Design the front half of a toy robot's hollow head, about 37 mm from front to back and 33 mm over the ears, with sizes from the head's centre (z up, front toward −y) and the joint to the rear half at y = 0, where that half brings two 1.4 mm pins, 2 mm long, at x = ±7, z = −12, and three tongues under the crown. It frames a visor 27.4 mm wide from z = −9.6 to 13.4, put in from behind, with a microphone boom cemented across visor edge and left cheek; it traps half of each ear pod's stem (6 mm high, 2.2 mm deep, at z = −0.2, flanged inboard of x = ±14.35), and sits in a body collar 1.2 mm thick, top at z = −17.3, with a hexagonal hole 13 mm over corners, two of them at y = 0, where the collar parts to close round the neck. The head must not turn, eye leads come up its neck, and it bears 50 N from above and 70 N upward on an ear pod at x = 18; yearly need 200,000.

A pull on an ear pod has to travel down the cheek to the neck, so that path is thicker than the rest. The shell is moulded ABS with a 1.2 mm wall, but the ear wall is 1.6 mm, or 2 mm with the disc under the pod, and the cheek below the centre is 2.5 mm at the seam.

The neck ends in half of a hexagonal spigot, 12.8 mm over its corners, which cannot turn in the collar. A flange below it, 16 mm across and 2.5 mm thick, keeps the head from being pulled out, and the floor above the collar, which the curve of the cheeks leaves 2.7 mm thick at its thinnest, takes the push. A 6 mm bore passes the leads.

The visor's window has a bezel 1 mm wide that stands 0.3 mm proud of the head. The sockets for the rear half's pins are 1.6 mm at the mouth, in 3.4 mm bosses, and narrow by their draft. Mould halves that pull front and back shut in the window, so it needs no slide.

The part in CadQuery (millimetres):

```python
"""Front head shell."""

import math
import cadquery as cq

SIDES = (1, -1)  # left, right
FAR, PAST = 40, 2  # a length that reaches through any shell; how far a half's form runs past the seam
WALL = 1.2
THIN = 1.0
DRAFT = 1
SEAT_DRAFT = 0.6
SLIP = 0.1
COLLAR_TOP = 58.9
HEAD_Z, HEAD_R, HEAD_RISE = 76.2, 18.4, 17.1
NECK_R, NECK_TAPER = 9.3, 3
SPIGOT_R, SPIGOT_BORE_R, NECK_FLANGE_R, NECK_FLANGE_T, NECK_FLOOR_T = 6.4, 3, 8, 2.5, 2.3  # hexagonal spigot and its flange
VISOR = [(0, 13.4), (12.8, 8.9), (13.7, 1.5), (12.1, -8.0), (0, -9.6)]  # half outline: x, z
VISOR_CORNER_R, VISOR_PROUD, BEZEL_W = 2, 0.3, 1.0
FACE_Y = 5.7
EAR_FLAT_X, EAR_DISC_R, POD_X = 16.1, 7, 16.5
POD_Z = -0.2
STEM_W = 2.2
STEM_H = 6
EAR_WALL, CHEEK_WALL = 1.6, 2.5  # at the seam, where a pull on an ear pod goes down to the neck
HEAD_PIN_X = 7
HEAD_PIN_Z = -12
HEAD_PIN_D = 1.4
HEAD_SOCKET_L = 8
HEAD_BOSS_D = 3.4


def slope(angle):
    return math.tan(math.radians(angle))


def slab(z0, z1, draft=SEAT_DRAFT):
    """All between two heights, thinning away from the seam by the draft; a negative draft thickens it."""
    drop = FAR * slope(draft)
    return (
        cq.Workplane("YZ")
        .polyline([(0, z0), (FAR, z0 + drop), (FAR, z1 - drop), (0, z1), (-FAR, z1 - drop), (-FAR, z0 + drop)])
        .close()
        .extrude(FAR, both=True)
    )


def ear_slab(x, draft=DRAFT):
    """All between the two ear flats, x out from the middle."""
    return slab(-x, x, draft).rotate((0, 0, 0), (0, 1, 0), 90)


def post(d, length, draft, foot, direction):
    """A boss or core pin up from its foot, d across there and growing by the draft."""
    return cq.Solid.makeCone(d / 2, d / 2 + length * slope(draft), length, cq.Vector(*foot), cq.Vector(*direction))


def skull(inset=0):
    return (
        cq.Workplane("XZ")
        .ellipseArc(HEAD_R - inset, HEAD_RISE - inset, -90, 90, startAtCurrent=False)
        .close()
        .revolve(360, (0, 0, 0), (0, 1, 0))
    )


def visor_prism(y=FACE_Y, grow=0):
    """The visor's outline, drawn forward from y ahead of the seam."""
    brow, temple, cheek, jaw, chin = VISOR
    wire = (
        cq.Workplane("XZ", origin=(0, -y, 0))
        .moveTo(*temple)
        .threePointArc(brow, (-temple[0], temple[1]))
        .threePointArc((-cheek[0], cheek[1]), (-jaw[0], jaw[1]))
        .threePointArc(chin, jaw)
        .threePointArc(cheek, temple)
        .close()
        .val()
    )
    face = cq.Face.makeFromWires(wire)
    outline = face.fillet2D(VISOR_CORNER_R, face.Vertices()).outerWire()
    if grow:
        outline = outline.offset2D(grow)[0]
    return cq.Workplane("XZ").newObject([outline]).toPending().extrude(FAR / 2)


def head(inset=0):
    """The solid form of head and neck; moved in by the wall, its room."""
    foot = COLLAR_TOP - HEAD_Z
    neck = cq.Workplane(
        obj=post(2 * (NECK_R - inset), NECK_R / 2 + inset, -NECK_TAPER, (0, 0, foot), (0, 0, 1))
    ).intersect(slab(foot + inset, FAR))
    return skull(inset).intersect(ear_slab(EAR_FLAT_X - inset)).union(neck)


under = COLLAR_TOP - HEAD_Z - WALL - SLIP
flange = (
    cq.Workplane("XY")
    .circle(NECK_FLANGE_R)
    .extrude(FAR, both=True)
    .intersect(slab(under - NECK_FLANGE_T, under))
)

bore = (
    cq.Workplane("XZ")
    .workplane(offset=-PAST)
    .ellipse(HEAD_R - CHEEK_WALL + PAST * slope(DRAFT), HEAD_RISE - CHEEK_WALL + PAST * slope(DRAFT))
    .workplane(offset=PAST + HEAD_R)
    .ellipse(HEAD_R - CHEEK_WALL - HEAD_R * slope(DRAFT), HEAD_RISE - CHEEK_WALL - HEAD_R * slope(DRAFT))
    .loft()
)
cheeks = cq.Workplane("XY", origin=(0, 0, -HEAD_RISE)).box(FAR, FAR, HEAD_RISE, centered=(True, True, False)).cut(bore)

room = (
    head(WALL)
    .intersect(ear_slab(EAR_FLAT_X - EAR_WALL))
    .cut(cheeks)
    .cut(slab(-FAR, COLLAR_TOP + NECK_FLOOR_T - HEAD_Z, -SEAT_DRAFT))
)
for side in SIDES:
    room = room.cut(post(HEAD_BOSS_D, HEAD_R, DRAFT, (side * HEAD_PIN_X, 0, HEAD_PIN_Z), (0, -1, 0)))

ear_disc = (
    cq.Workplane("XZ")
    .polyline([
        (EAR_FLAT_X - THIN, 0),
        (POD_X, 0),
        (POD_X - EAR_DISC_R * slope(DRAFT), EAR_DISC_R - 0.6),
        (EAR_FLAT_X - THIN / 2, EAR_DISC_R),
        (EAR_FLAT_X - THIN, EAR_DISC_R),
    ])
    .close()
    .revolve(360, (0, 0, 0), (1, 0, 0))
)
spigot = cq.Workplane("XY", origin=(0, 0, under - WALL / 2)).polygon(6, 2 * SPIGOT_R).extrude(2 * WALL)
spigot_bore = cq.Workplane("XY").circle(SPIGOT_BORE_R).extrude(-FAR)
ear_holes = (
    cq.Workplane("YZ")
    .center(0, POD_Z)
    .slot2D(STEM_H + 2 * SLIP, STEM_W + 2 * SLIP, 90)
    .extrude(HEAD_R, both=True)
)
rear_half = cq.Workplane("XY").box(2 * FAR, FAR, 2 * FAR, centered=(True, False, True))

bezel = skull(-VISOR_PROUD).intersect(visor_prism(grow=BEZEL_W)).cut(skull(WALL / 2))

shell = (
    head()
    .union(ear_disc)
    .union(ear_disc.mirror("YZ"))
    .union(spigot)
    .union(flange)
    .cut(room)
    .cut(spigot_bore)
    .cut(ear_holes)
    .cut(rear_half)
    .union(bezel)
    .cut(visor_prism(FACE_Y - 1))
)
for side in SIDES:
    shell = shell.cut(
        post(HEAD_PIN_D + 2 * SLIP, HEAD_SOCKET_L, -SEAT_DRAFT, (side * HEAD_PIN_X, 0, HEAD_PIN_Z), (0, -1, 0))
    )

result = shell
```
